- A fitter uses this part to push a drive plate toward a rack in fine steps and set the tooth clearance. It then backs the plate up against the teeth's separating force.
- It sits on a carriage plate, in the 20 mm strip between the drive plate's edge and the carriage plate's own edge.
- Drive plate: 15 mm thick and 116 mm wide, lying on the same surface; it moves 1 mm either way.
- The carriage has two M5 threads 70 mm apart, 11 mm from the drive plate's edge.
- Separating force: up to 270 N, away from the rack.
- The setting must survive vibration and coolant mist, and be reached from the carriage's outer side.
- 150 a year.

Two M6 push screws, 44 mm apart, let the fitter move the plate and also keep it square. They sit 7 mm up, close to the middle of the 15 mm plate edge, so they don't tip it.

The block is 18 mm wide, which leaves 2 mm to the drive plate: room for its 1 mm of movement. That width also gives the push screws 18 mm of thread, three diameters, in 6061-T6. The outer face is flat for lock nuts.

At 14 mm high there are 4 mm of metal above and below each thread. The length of 86 mm takes the two M5 holding screws outside the push screws. Their heads are sunk 6 mm, so nothing stands up beside the drive.

At 270 N the load is small, so a milled and anodised bar is enough.

The model, in CadQuery:

```python
"""Adjuster block."""

import cadquery as cq

CLEAR = {5: 5.5, 6: 6.6, 8: 9}  # clearance holes
SINK = {5: 10, 6: 11, 8: 14}  # counterbores for ISO 4762 heads
EDGE, CORNER_R = 0.5, 1  # broken edges and lead-ins; the corners of plates
ADJUSTER_L, ADJUSTER_W, ADJUSTER_H, ADJUSTER_SINK = 86, 18, 14, 6
ADJUSTER_SCREWS, PUSH_SCREWS = (-35, 35), (-22, 22)


def break_edges(body):
    """Rounds the outline's corners, and chamfers all edges of the lowest and the highest face."""
    return body.edges("|Z").fillet(CORNER_R).faces("<Z or >Z").edges().chamfer(EDGE)


def counterbore(body, places, size, deep):
    return body.pushPoints(places).cboreHole(CLEAR[size], SINK[size], deep)


def tap(body, places, size):
    """Tapped holes, through."""
    return body.pushPoints(places).hole(size)


block = break_edges(
    cq.Workplane("XY").box(ADJUSTER_L, ADJUSTER_W, ADJUSTER_H, centered=(True, True, False))
)
block = counterbore(
    block.copyWorkplane(cq.Workplane("XY", origin=(0, 0, ADJUSTER_H))),
    [(x, 0) for x in ADJUSTER_SCREWS],
    5,
    ADJUSTER_SINK,
)
block = tap(
    block.copyWorkplane(cq.Workplane("XZ", origin=(0, -ADJUSTER_W / 2, ADJUSTER_H / 2))),
    [(x, 0) for x in PUSH_SCREWS],
    6,
)

result = block
```
